We clean the grinder's ceramic chucks with a flat alumina stone that turns at 300 rpm. Please design the disc that holds it. The disc hangs under a driven hub and floats up to 4 mm, and it is thrown away with the worn stone.

The stone is a ring, 110 mm outside, 70 mm inside and 10 mm thick, weighing 140 g. Three shoulder screws come down from the hub on a 56 mm circle, each ending in an M5 thread 9.5 mm long. They carry the disc and turn it with 1 N m at most. On the axis a spring 12 mm across presses from above, and 9 mm of its length must sit in the disc.

The stone should bear on the chuck with about 12 N. The spring gives 7 N of that at working height; the rest has to come from weight. Everything here is wet with silicon slurry. First fitting takes 120 a year; spares come on top.

Weight decides the thickness. Of the 12 N wanted, the spring gives 7 N and the stone 0.14 x 9.81 = 1.4 N, so the disc should add about 3.6 N. A solid aluminium disc 110 mm across and 14 mm thick weighs 0.35 kg, or 3.4 N. I therefore leave it solid.

It is turned from 6061-T6 and anodised, since slurry reaches it. The diameter equals the stone's, so the whole ring is backed, and the stone is glued to the flat underside. They are changed as one piece, which needs no clamp near the chuck.

The shoulder screws go into M5 threads cut right through, and 14 mm takes their 9.5 mm with room to spare. The threads open inside the stone's 70 mm hole, clear of the glue.

The spring's pocket is 13 mm across and 9 mm deep. It leaves 5 mm of floor, so it stays closed underneath.

The model, in CadQuery:

```python
"""Stone carrier."""

import cadquery as cq

EDGE = 0.5  # broken edges
PAD_SPRING_SEAT = (13, 9)  # diameter, depth
STONE_PCD = 56
STONE_CARRIER_T = 14
STONE_D = 110

(seat, deep), t = PAD_SPRING_SEAT, STONE_CARRIER_T
result = (  # a worn stone is changed with it
    cq.Workplane("XY")
    .circle(STONE_D / 2)
    .extrude(-t)
    .faces("<Z")
    .edges()
    .chamfer(EDGE)
    .faces(">Z")
    .edges()
    .chamfer(3)
    .faces(">Z")
    .workplane(origin=(0, 0, 0))
    .hole(seat, deep)
    .polarArray(STONE_PCD / 2, 60, 360, 3)
    .hole(5)
)
```
